To wind a table clock from below, a hand turns a steel dowel of 3 x 30 mm, and this part carries that turn up to the winding arbor, with up to 0.35 N m. Heights are from the table: the dowel's axis lies across at 6 mm, and the arbor ends in a 2.9 mm square from 41.5 to 45.7 mm, just under a plate at 46 mm. On the way up, the part passes a 10 mm hole in the wooden base between 34 and 41 mm. It stays on the clock, must not drop off when the clock is lifted, and has to come off before the base can. The workshop builds twelve clocks a year.

The part is a long socket with a grip at its foot. I turn it from 7.5 mm brass bar, which leaves 1.25 mm all round in the base's hole. At 42.9 mm long it stands 2.5 mm clear of the table and 0.6 mm below the plate.

The top is drilled 3 mm, 6.2 mm deep, and broached 3 mm square for 4.2 mm. The extra depth gives the chips of the broach somewhere to go. It covers 3.9 mm of the arbor's square, with 1.6 mm of wall left at the corners.

The dowel is pressed into a reamed cross hole 3.5 mm from the foot. At its ends the fingers push with 0.35 / 0.03 = 12 N each. An M2 set screw, 2.1 mm below the top, bears on the square. It holds the key on when the clock is lifted, and lets it off for service.

The part in CadQuery (millimetres):

```python
"""Key pipe. It stands upright, and z = 0 is its foot, 2.5 mm above the table."""

import cadquery as cq

PRESS = 0.02
BASE_H = 31
BALL_H = 10
BASE_TOP = BALL_H + BASE_H
CASE_FOOT_H = 5
BED_Z = BASE_TOP + CASE_FOOT_H
SQUARE = 3
SQUARE_L = 4.2
KEY_D, KEY_Z, KEY_BAR = 7.5, 2.5, (3, 30)

KEY_L = BED_Z - 0.6 - KEY_Z
SET_SCREW_H = KEY_L - SQUARE_L / 2

pipe = (
    cq.Workplane("XY")
    .circle(KEY_D / 2)
    .extrude(KEY_L)
    .faces("<Z or >Z")
    .edges()
    .chamfer(0.3)
    .faces(">Z")
    .workplane()
    .rect(SQUARE, SQUARE)
    .cutBlind(-SQUARE_L)
    .faces(">Z")
    .workplane()
    .hole(SQUARE, SQUARE_L + 2)
)
key_bar_hole = cq.Workplane("YZ", origin=(0, 0, 3.5)).circle((KEY_BAR[0] - PRESS) / 2).extrude(KEY_D, both=True)
set_screw_hole = cq.Workplane("YZ", origin=(0, 0, SET_SCREW_H)).circle(1).extrude(-KEY_D)

result = pipe.cut(key_bar_hole).cut(set_screw_hole)
```
